This is the elastic body of a robot's wrist force sensor. It holds the tool side and bends measurably under forces of 1 N and up, from any direction. Datum: z along the tool axis.

- Robot side: ring face at z = 94, 100 mm outside, 87.2 mm bore; eight M2.5 threads on a 93.2 mm circle from 0°, 3 mm pin at 22.5°. Seal this joint.
- Tool side: a 49 mm neck standing on z = 97, with a 13.96 mm spigot down to z = 94, eight M4 threads on a 39 mm circle from 22.5°, and a 3 mm pin at 0°. Above it a disc, 83.2 mm across, fills z = 109 to 116 and must move freely. Surround it, flush at z = 116. A soft sponge ring in the disc's edge, 85.2 mm across when free, seals against the surround at z = 112.5.
- A circuit board hangs below on three M2.5 studs at radius 39.3 (60°, 180°, 290°), from fixed metal.
- Gauges: 6 × 3.5 mm, in pairs on opposite faces.

Tool 4 kg; a jam can add 39 N m about any axis. 400 a year.

One piece of 7075-T6, since a screwed joint within the measuring path would slip and shift the zero. It is turned and drilled, then milled out to three spokes.

- **Spokes:** 4 mm wide, 7 mm thick, from radius 25 to 36.3. The width just takes a 3.5 mm gauge. Between the 2 mm corners 7.3 mm stay straight, enough for its 6 mm length. All four faces carry gauges.
- **Strips:** each spoke ends on a strip 1.2 mm thick, freed by a 4 mm slot behind it. Without that, the rim would hold the spokes' ends and side forces would mostly stretch them instead of bending them.
- **Strength:** a 39 N m tilt puts 2 × 39 / (3 × 0.0363) = 716 N on one spoke. At its root that is 716 × 11.3 / 32.7 = 247 MPa, about half of the yield.
- **Rim:** its wall rises to z = 116 round the disc, with 0.4 mm of air, which the sponge ring bridges. Long screws go down through it. A groove in the lower pilot takes an O-ring.

The part in CadQuery (millimetres):

```python
"""Force sensor frame."""

import math
import cadquery as cq

SMALL_R = 50
SCREWS, SCREW_START = 8, 22.5
HUB_DOWEL = (3, 8)
SLIP = 0.02
LEAD_IN = 0.5
CLEARANCE = {2.5: 2.9, 3: 3.4, 4: 4.5, 5: 5.5, 6: 6.6, 8: 9}  # ISO 273
COUNTERBORE = {2.5: 5, 3: 6, 4: 8, 5: 10, 6: 11}
WINDOW_CORNER = 2
HEAD_TOP = 94
SENSOR_TOP = 116
HEAD_BORE = 43.6
HEAD_BOLTS = 46.6
WEB_BOTTOM = 90
WEB_TOP = 97
SENSOR_BORE = 42
SENSOR_CHAMFER = 0.8
TOOL_BOLTS = 19.5
WRIST_HUB = 25
WRIST_BORE = 7
WRIST_SPOKE = 4
WRIST_SPOKES = (0, 120, 240)
STRIP_R, STRIP, STRIP_SLOT, STRIP_ARC = 36.3, 1.2, 4, 36
TOOL_BOARD_BOLTS = 39.3
TOOL_BOARD_ANGLES = (60, 180, 290)
FRAME_GROOVE = (1.4, 42.8)


def polar(r, angle):
    return r * math.cos(math.radians(angle)), r * math.sin(math.radians(angle))


TOOL_BOARD_SCREWS = [polar(TOOL_BOARD_BOLTS, a) for a in TOOL_BOARD_ANGLES]

FRAME_SEAL_Z = (WEB_BOTTOM + HEAD_TOP) / 2


def sensor_frame_profile():
    """The (r, z) corners of the turned frame, chamfers included."""
    pilot, (wide, floor) = HEAD_BORE - 2 * SLIP, FRAME_GROOVE
    return [
        (SENSOR_BORE, SENSOR_TOP - SENSOR_CHAMFER),
        (SENSOR_BORE + SENSOR_CHAMFER, SENSOR_TOP),
        (SMALL_R - LEAD_IN, SENSOR_TOP),
        (SMALL_R, SENSOR_TOP - LEAD_IN),
        (SMALL_R, HEAD_TOP + LEAD_IN),
        (SMALL_R - LEAD_IN, HEAD_TOP),
        (pilot, HEAD_TOP),
        (pilot, FRAME_SEAL_Z + wide / 2),
        (floor, FRAME_SEAL_Z + wide / 2),
        (floor, FRAME_SEAL_Z - wide / 2),
        (pilot, FRAME_SEAL_Z - wide / 2),
        (pilot, WEB_BOTTOM + LEAD_IN),
        (pilot - LEAD_IN, WEB_BOTTOM),
        (WRIST_BORE, WEB_BOTTOM),
        (WRIST_BORE, WEB_TOP - LEAD_IN),
        (WRIST_BORE + LEAD_IN, WEB_TOP),
        (SENSOR_BORE, WEB_TOP),
    ]


def sensor_frame_windows():
    """The openings of a spring between hub and rim."""
    openings = cq.Workplane("XY").circle(STRIP_R).circle(WRIST_HUB).extrude(WEB_TOP)
    spoke = cq.Workplane("XY").center(STRIP_R, 0).rect(2 * STRIP_R, WRIST_SPOKE).extrude(WEB_TOP)
    for a in WRIST_SPOKES:
        openings = openings.cut(spoke.rotate((0, 0, 0), (0, 0, 1), a))
    return openings.edges("|Z").fillet(WINDOW_CORNER)


def sensor_frame_slot():
    """An arc slot with round ends, centred on +x."""
    inner = STRIP_R + STRIP
    outer = inner + STRIP_SLOT
    half = STRIP_ARC / 2
    x, y = polar((inner + outer) / 2, half)
    dx, dy = polar(STRIP_SLOT / 2, half + 90)
    return (
        cq.Workplane("XY")
        .moveTo(*polar(inner, -half))
        .threePointArc((inner, 0), polar(inner, half))
        .threePointArc((x + dx, y + dy), polar(outer, half))
        .threePointArc((outer, 0), polar(outer, -half))
        .threePointArc((x + dx, -y - dy), polar(inner, -half))
        .close()
        .extrude(WEB_TOP)
    )


def frame_dowel():
    """Blind reamed hole with a 140 degree drill point."""
    r, depth = HUB_DOWEL[0] / 2, HUB_DOWEL[1] / 2 + 1
    tip = depth + r / math.tan(math.radians(140 / 2))
    return (
        cq.Workplane("XZ")
        .polyline([(0, -0.3), (r, -0.3), (r, depth), (0, tip)])
        .close()
        .revolve(360, (0, 0), (0, 1))
        .translate((*polar(HEAD_BOLTS, SCREW_START), HEAD_TOP))
    )


frame = (
    cq.Workplane("XZ")
    .polyline(sensor_frame_profile())
    .close()
    .revolve(360, (0, 0), (0, 1))
    .cut(sensor_frame_windows())
)
for a in WRIST_SPOKES:
    frame = frame.cut(sensor_frame_slot().rotate((0, 0, 0), (0, 0, 1), a))

# Head screws, counterbored from the top
frame = (
    frame.copyWorkplane(cq.Workplane("XY", origin=(0, 0, SENSOR_TOP)))
    .polarArray(HEAD_BOLTS, 0, 360, SCREWS)
    .cboreHole(CLEARANCE[2.5], COUNTERBORE[2.5], 3)
)

# Tool screws, counterbored from below
underside = cq.Plane(origin=(0, 0, WEB_BOTTOM), xDir=(1, 0, 0), normal=(0, 0, -1))
frame = (
    frame.copyWorkplane(cq.Workplane(underside))
    .polarArray(TOOL_BOLTS, SCREW_START, 360, SCREWS)
    .cboreHole(CLEARANCE[4], COUNTERBORE[4], 4.5)
)

# Tool board screws and hub dowel, through the web
web = cq.Workplane("XY", origin=(0, 0, WEB_TOP))
frame = frame.copyWorkplane(web).pushPoints(TOOL_BOARD_SCREWS).hole(2.5)
frame = frame.copyWorkplane(web).pushPoints([(TOOL_BOLTS, 0)]).hole(HUB_DOWEL[0])

frame = frame.cut(frame_dowel())

result = frame
```
